A vacuum chamber's rear wall, 3 mm stainless and 415 mm wide by 345 mm high between the side walls, would bend too far under the atmosphere. Two equal bars are to support it from outside, level, 58 mm above and below its middle. Please design the bar.

Each supports a band of wall about 115 mm high. At 0.101 MPa that is 11.6 N per mm of length, once each working day for ten years, with the wall at up to 200 °C.

The bars also serve for lifting. The chamber with heaters and blankets, about 28 kg by estimate, is slung from them while it is slid into its cabinet: 28 × 9.81 / 2 = 137 N on each of two hooks if one bar takes it all.

Insulation surrounds the bars, and its outer face lies 40 mm behind the wall. Annual quantity is 2,000, two for each oven.

The bar has to be stiff for little weight, so I fold a channel and weld its open side to the wall, which then works as the second flange. It is 1.5 mm stainless 304, like the wall, so both expand alike; it is laser cut, and passivated with the chamber.

The channel is 40 mm wide, 30 mm high and 415 mm long, the full span between the side walls. If its ends merely rested there, the moment would be 11.6 × 415² / 8 = 250,000 N·mm. With 115 mm of wall the section modulus is about 2,500 mm³, which gives 100 MPa at the bar's back. At 30 mm high it also stays 10 mm inside the insulation's outer face.

Two 18 mm holes in the back take the lifting hooks, which have 28.5 mm of depth behind them. They are 350 mm apart, near the ends, where the bending moment is only 29% of that in the middle.

The part in OpenSCAD (millimetres):

```openscad
/* Back rib. */

$fn = 96;

CHAMBER_W = 415;
RIB_W = 40;
RIB_H = 30;
RIB_T = 1.5;
SLING_HOLE = 18;    // in the rear bars, for lifting hooks
SLING_PITCH = 350;

eps = 0.01;

// A block with its top on the x axis and its two upper corners rounded.
module rounded_top(width, depth, r) {
    hull() {
        for (side = [-1, 1])
            translate([side * (width / 2 - r), -r]) circle(r);
        translate([-width / 2, -depth]) square([width, depth - r]);
    }
}

// A U with its back on the x axis and its legs toward -y; inside radius one thickness.
module channel(width, depth, t) {
    difference() {
        rounded_top(width, depth, 2 * t);
        translate([0, -t]) rounded_top(width - 2 * t, depth, t);
    }
}

module rib(length, width = RIB_W, height = RIB_H) {
    rotate([90, 0, 90])
        linear_extrude(length, center = true)
            channel(width, height, RIB_T);
}

difference() {
    rib(CHAMBER_W);
    for (x = [-SLING_PITCH / 2, SLING_PITCH / 2])
        translate([x, 0, -RIB_T - eps])
            cylinder(d = SLING_HOLE, h = RIB_T + 2 * eps);
}
```
